A glass vial, 27.5 mm across and 100 mm high, is pushed up from below into this sleeve, to be heated to 80 °C and pierced. It may arrive about 0.8 mm off centre. On the sleeve's axis, with z = 0 at the heater block's underside, in mm:

- Heater block: 35 bore, z 0 to 83, at up to 90 °C. An M4 set screw in its left side, at z 54, holds the sleeve.
- Raised vial: z −16 to 84.
- Two steel ball bearings, 35 × 47 × 7, sit on the sleeve from z −30 to −16 and carry a stirrer. A DIN 471 circlip, 35 × 1.5, holds them from below.
- A sliding stripper inside has a 3 mm pin pointing sideways. The pin travels from z −9 to 90 and must be stopped at both ends.
- Needle block: a 28.3 spigot, 7 long, enters from above to z 122. Two M3 screws hold it, front and rear, at z 125.5.
- Nothing may hang below z −47.

Yearly quantity: 120.

Heat has to cross from block to glass, so I choose 6061 aluminium with a small gap. The bore is 28.4 mm, which leaves 0.45 mm round the vial. A 2.2 mm chamfer at the mouth catches a vial that arrives off centre. The sleeve is turned from tube and bored from both ends, then slotted, drilled and hard anodised, because glass and stripper rub in it at every sample.

It is 169 mm long. A 38 mm collar between heater and bearings locates both. Below it, a 34.98 mm seat takes the bearings by a slip fit. Aluminium grows more than steel, by about 0.025 mm on this diameter at 85 °C, so the fit closes in use. A 1.6 mm groove under the bearings holds the circlip.

One slot, 3.3 × 102 mm, guides the stripper's pin, and its ends are the stops. It opens the right side only, so the left wall stays whole for the heater block's set screw. Two 3.4 mm holes near the top take the needle block's screws.

The model, in FreeCAD:

```python
"""Vial sleeve. Its lower end is z = 0, 40 mm below the heater block's underside; the heights in the constants count from the bench under the instrument."""

import math
import FreeCAD as App
import Part
from FreeCAD import Vector

CLEAR = {3: 3.4, 4: 4.5, 5: 5.5, 6: 6.6}
HEATER_Z = (408, 491)
SLEEVE_D, SLEEVE_BORE, SLEEVE_Z, SLEEVE_COLLAR_D, SLEEVE_MOUTH = 35, 28.4, (368, 537), 38, 2.2
RING_W = 7
RING_Z = 378
CIRCLIP_D = 33
CIRCLIP_SLOT = 1.6
SLIDER_Z = 394
SLIDER_H = 10
SLIDER_TRAVEL = 99
SLIDER_PIN_D = 3
SLIDER_SLOT_W = 3.3
NEEDLE_SPIGOT = 7


def chamfered(profile):
    """The points (radius, z) of a turned profile; a point's third number is the chamfer there."""
    points = []
    for before, here, after in zip(profile[-1:] + profile, profile, profile[1:] + profile[:1]):
        for other in (before, after) if len(here) > 2 else ():
            share = here[2] / math.dist(here[:2], other[:2])
            points.append(tuple(a + (b - a) * share for a, b in zip(here[:2], other[:2])))
        points += [here] * (len(here) == 2)
    return points


def turned(profile):
    points = [Vector(r, 0, z) for r, z in chamfered(profile)]
    section = Part.Face(Part.makePolygon(points + points[:1]))
    return section.revolve(Vector(0, 0, 0), Vector(0, 0, 1), 360)


def slot(ends, width, depth):
    """An upright slot with round ends, from the axis out along +X."""
    r = width / 2
    low, high = ends[0] + r, ends[1] - r
    outline = Part.Wire([
        Part.makeLine(Vector(0, r, low), Vector(0, r, high)),
        Part.Arc(Vector(0, r, high), Vector(0, 0, ends[1]), Vector(0, -r, high)).toShape(),
        Part.makeLine(Vector(0, -r, high), Vector(0, -r, low)),
        Part.Arc(Vector(0, -r, low), Vector(0, 0, ends[0]), Vector(0, r, low)).toShape(),
    ])
    return Part.Face(outline).extrude(Vector(depth, 0, 0))


RING_SEAT_R = SLEEVE_D / 2 - 0.01  # a slip fit, which the sleeve's heat takes up
SLEEVE = [(r, z - SLEEVE_Z[0], *edge) for r, z, *edge in [
    (SLEEVE_BORE / 2, SLEEVE_Z[0], SLEEVE_MOUTH), (RING_SEAT_R, SLEEVE_Z[0], 0.5), (RING_SEAT_R, RING_Z - CIRCLIP_SLOT), (CIRCLIP_D / 2, RING_Z - CIRCLIP_SLOT),
    (CIRCLIP_D / 2, RING_Z), (RING_SEAT_R, RING_Z), (RING_SEAT_R, RING_Z + 2 * RING_W), (SLEEVE_COLLAR_D / 2, RING_Z + 2 * RING_W),
    (SLEEVE_COLLAR_D / 2, HEATER_Z[0]), (SLEEVE_D / 2 - 0.025, HEATER_Z[0]), (SLEEVE_D / 2 - 0.025, SLEEVE_Z[1], 0.5), (SLEEVE_BORE / 2, SLEEVE_Z[1], 0.5)]]
SLIDER_PIN_Z = SLIDER_Z + SLIDER_H / 2
SLEEVE_SLOT = (SLIDER_PIN_Z - SLIDER_PIN_D / 2 - SLEEVE_Z[0], SLIDER_PIN_Z + SLIDER_TRAVEL + SLIDER_PIN_D / 2 - SLEEVE_Z[0])
NEEDLE_SCREW_Z = SLEEVE_Z[1] - NEEDLE_SPIGOT / 2

sleeve = turned(SLEEVE)
sleeve = sleeve.cut(slot(SLEEVE_SLOT, SLIDER_SLOT_W, SLEEVE_D))
sleeve = sleeve.cut(Part.makeCylinder(CLEAR[3] / 2, 2 * SLEEVE_D, Vector(0, -SLEEVE_D, NEEDLE_SCREW_Z - SLEEVE_Z[0]), Vector(0, 1, 0)))

result = sleeve
Part.show(result)
```
